A robot's forearm is a steel tube at the right of the arm, but the actuator that swings it pushes near the middle. This part links the two, and carries the left elbow pivot's cheek.

Positions across the arm, from its midplane:
- The forearm tube, 30 mm square with 4 mm corner radii, presents its flat left side at 93 mm right.
- The left cheek's inner face lies at 123 mm left.
- Two 6 mm steel lever plates, 30 mm apart, are centred 14 mm left. The actuator's pin lies 155 mm below this part's axis.

At the actuator's full 4 kN the part sees up to about 520 N m of twist between levers and forearm tube, and 290 N m of bending at the levers. All neighbours are weldable steel. It works outdoors; 25 are needed a year.

Twist governs, so the section must be closed: an open channel of this size would wind up under 520 N m. I use 30 × 30 × 3 mm box in S355, which matches the forearm tube's height and gives both a full-depth weld.

In twist the wall sees 520,000 / (2 × 27² × 3) = 119 MPa. Bending adds 290,000 / 2,480 = 117 MPa. Together they come to about 237 MPa, against a yield of 355 MPa, at a load the actuator reaches only at its limit.

The length is 93 + 123 = 216 mm, and both ends are sawn square. The cheek is flat all over, but the forearm tube only between its rounded corners: along this part's top and bottom a gap opens there to 4 mm at the outside, and the weld must fill it to the full wall. The lever plates can be threaded over the tube and welded all round. Once its ends are welded shut, trapped air would blow through the last seam, so a 3 mm vent is drilled at mid-length.

The part in CadQuery (millimetres):

```python
"""Forearm cross tube, along Y: y = 0 lies on the forearm tube's side, 93 mm right of the arm's midplane, and y runs to the left. x points out along the forearm, z up."""

import cadquery as cq

HULL_IN = 133
FORE_X, FORE_TUBE = 108, 30
CHEEK_T = 10

w, h, wall, length = FORE_TUBE, FORE_TUBE, 3, HULL_IN - CHEEK_T + FORE_X - FORE_TUBE / 2

bore = (
    cq.Workplane("XZ")
    .rect(w - 2 * wall, h - 2 * wall)
    .extrude(-length)
    .edges("|Y")
    .fillet(1)
)
vent = cq.Workplane("XY", origin=(0, length / 2, -h / 2)).circle(3 / 2).extrude(wall)

result = (
    cq.Workplane("XZ")
    .rect(w, h)
    .extrude(-length)
    .edges("|Y")
    .fillet(wall + 1)
    .cut(bore)
    .cut(vent)  # weld vent
)
```
